A screw at one end of an instrument moves a nut sideways to set its strength. This piece ends the nut's travel, between the two legs of a horseshoe magnet. 200 a year.

It is fixed on the inner face of a brass back bar. Positions are from the rotor's axis:
- The nut must be stopped at 25 mm to the left. The setting screw's line is level with the rotor axis, 4 mm in front of the bar's face, and the screw ends 1 mm short of that point.
- The bar itself ends 8 mm left of the axis.
- Two M3 tapped holes in the bar, 11 right, 4.5 above and below; the screws are M3 x 12, countersunk.
- The rotor's bush has a 12 mm flange, 1 mm thick, and a 9 mm shaft runs through.
- The magnet's legs are 20 mm apart.
- The rotor sweeps past 10.3 mm in front of the bar.
- A 0.5 N m twist of the screwdriver pushes with some 500 N.

The stop reaches 17 mm beyond the bar to meet the nut, and it sits between magnet poles, so steel is out: it would bridge them. Brass C360 flat does the work.

At 8 mm thick its middle is level with the setting screw, and the nut is met squarely instead of being tipped. It also leaves 2.3 mm to the rotor. The width of 18 mm clears each magnet leg by 1 mm.

A 13 mm hole lets the bush's flange and the shaft through. That leaves two webs of 2.5 x 8 mm, and 500 N on 40 mm² is only 12.5 MPa. The two screws share the push at about 250 N each. Their heads are countersunk, so nothing stands towards the rotor.

It is a sawn block, 45 mm long, with all three holes and the countersinks drilled in one jig.

The model, in CadQuery:

```python
"""Nut stop. Between the magnet's legs; it ends the nut's travel in line with the screw.

x = 0 lies 59 mm to the right of the rotor's axis, and y = 0 is level with it. z = 0 is the face on the bar, and +z points to the rotor.
"""

import cadquery as cq

CLEAR = {2.5: 2.8, 3: 3.4, 4: 4.5, 5: 5.5, 6: 6.6}  # clearance holes
SINK = {3: 6.8, 4: 9}  # countersinks for ISO 10642
ROTOR_X = -59
LINER_FLANGE = 12
NUT_X = -88
NUT_L = 8
STOP_X, STOP_W, STOP_T, STOP_BORE, STOP_HOLES = (NUT_X + NUT_L / 2, -39), 18, 8, LINER_FLANGE + 1, [(-48, -4.5), (-48, 4.5)]


stop = (
    cq.Workplane("XY", origin=(STOP_X[0], 0, 0))
    .box(STOP_X[1] - STOP_X[0], STOP_W, STOP_T, centered=(False, True, False))
    .faces(">Z")
    .workplane(origin=(0, 0, STOP_T))
    .pushPoints([(ROTOR_X, 0)])
    .hole(STOP_BORE)
    .faces(">Z")
    .workplane(origin=(0, 0, STOP_T))
    .pushPoints(STOP_HOLES)
    .cskHole(CLEAR[3], SINK[3], 90)
)

result = stop
```
